Four flat steel legs hold the landing skids of a 72 kg underwater vehicle. Each leg is screwed to a lug on the pressure hull.

- Hull: 6061 aluminium, 260 mm outside; no holes allowed in it.
- Leg: 35 × 6 mm bar along a line from the hull axis, 25° from straight down. Its inboard face lies 3 mm from that line.
- Leg holes: 6.6 mm, at 148 and 166 mm from the hull axis. M6 × 20 screws enter from outboard.
- Leg foot: 304.5 mm from the hull axis along the same line.
- Loads at the foot: 360 N straight up when the vehicle is set down hard; 125 N along the hull when a skid strikes something.
- Always wet with seawater.

Eight lugs a year, port and starboard.

With no holes allowed in the hull, the lug is welded, so it is 6061 like the hull. It is cut by laser from 20 mm plate, 15 mm wide, with its root shaped to the hull's curve. It lies inboard of the leg, reaches 176 mm from the hull axis and so leaves 7 mm of metal beyond the outer hole.

Setting down decides the section. At the inner hole 14 mm of the 20 remains: 360 N × 76 mm over 14 × 15² / 6 = 525 mm³ gives 52 MPa, against 96 allowed near welds. The knock along the hull gives 125 × 174 / 1,000 = 22 MPa at the root.

Both M6 threads go right through the 15 mm, of which the screws use 14. They are drilled and tapped in a jig after welding, so that the leg's holes meet them. The holes sit in the middle of the thickness, so one shape serves both sides.

CAD program (CadQuery, mm):

```python
"""Leg lug. From the hull axis, x runs out along the leg's line and y inboard; z runs along the hull."""

import cadquery as cq

HULL_R = 130
BORE_R = 124
LEG_T = 6
LEG_SCREWS_R = (148, 166)
LEG_SCREW_D = 6
LEG_LUG_T, LEG_LUG_W, LEG_LUG_END = 20, 15, 176


def hull_lug(points, thickness):
    """A lug, its outline seen along the hull: the polygon less the hull."""
    hull = cq.Workplane("XY").circle(HULL_R).extrude(thickness)
    return cq.Workplane("XY").polyline(points).close().extrude(thickness).cut(hull)


near, far = LEG_T / 2, LEG_T / 2 + LEG_LUG_W
lug = hull_lug([(BORE_R, near), (LEG_LUG_END, near), (LEG_LUG_END, far), (BORE_R, far)], LEG_LUG_T)

result = (
    lug.copyWorkplane(cq.Workplane("XZ", origin=(0, near, LEG_LUG_T / 2)))
    .pushPoints([(r, 0) for r in LEG_SCREWS_R])
    .hole(LEG_SCREW_D)
)
```
